We need the tube that leads the arm's wires through the middle of a large joint. It turns with the output and carries the output encoder's magnet back to the circuit board.

Heights are from the output face:
- The output flange holds it: bore 20.7 mm from 0 to 14, with a floor at 0 that has a 19 mm opening.
- The motor's hollow shaft spins round it at up to 3,000 rpm, bore 23 mm.
- A plain bush in that shaft, bore 21.0 mm, from 111.5 to 117.5, may touch it only when the wires push it aside.
- The magnet's hub, bore 20.26 mm, sits from 118.5 to 121. Its height matters, and its two-pole field must not be drawn inward.
- A V-ring for a 21 mm shaft seals on it near 45.
- A rubber bush for a 19 mm hole plugs the upper end.

Loads are only twist and side push from the wires. The gear's grease is close by. We need 4,500 a year.

The bore must be 19 mm and the seal wants 21 mm outside, so this is a tube with a 1 mm wall, 121 mm long. I choose 304: it doesn't rust, and being almost non-magnetic it leaves the encoder's field alone.

It is sawn from tube, and only the working lengths are turned:
- The seat is 20.77 mm, 0.07 over the flange's bore, so it presses in down to the floor without screws or glue.
- The journal is 20.8 mm from 109.5 up, which leaves 0.2 mm in the bush. It runs free until the wires lean on it.
- The last 2.5 mm are 20.2 mm. The hub is bonded there with 0.06 mm for the adhesive, and the shoulder at 118.5 sets its height.

The wall is thinnest there, 0.6 mm, where it carries only the magnet and the rubber bush. Between seat and journal the raw surface stays, 1 mm clear of the spinning shaft.

The part in FreeCAD (millimetres):

```python
"""Large cable tube."""

import FreeCAD as App
import Part
from FreeCAD import Vector

TIGHT = 0.07

# strain wave gear
hub = 11
# motor cartridge
shaft_top = 118
tube = 21
# driver board
board_z = 124

OUTPUT_GAP = 3
TUBE_SKIM = 0.2
TUBE_SEAT = 0.3
BUSH_LEN = 6
RING_STEP = 0.4
ring_seat = (shaft_top + 0.5, board_z - OUTPUT_GAP)
bush_floor = shaft_top - BUSH_LEN - 0.5


def section(*corners):
    """Half the section of a round piece, in radius and height."""
    points = [Vector(x, 0, z) for x, z in corners]
    return Part.Face(Part.makePolygon(points + points[:1]))


def make_cable_tube():
    """Pressed into the output flange, down to its floor. Seat and journal are turned."""
    r, seat, run, (low, top) = tube / 2, (tube - TUBE_SEAT + TIGHT) / 2, (tube - TUBE_SKIM) / 2, ring_seat
    ring = r - RING_STEP
    profile = section(
        (r - 1, 0),
        (seat - 0.3, 0), (seat, 0.3),
        (seat, hub + 4), (r, hub + 4),
        (r, bush_floor - 2), (run, bush_floor - 2),
        (run, low), (ring, low),
        (ring, top - 0.2), (ring - 0.2, top),
        (r - 1, top),
    )
    return profile.revolve(Vector(0, 0, 0), Vector(0, 0, 1), 360)


result = make_cable_tube()
Part.show(result)
```
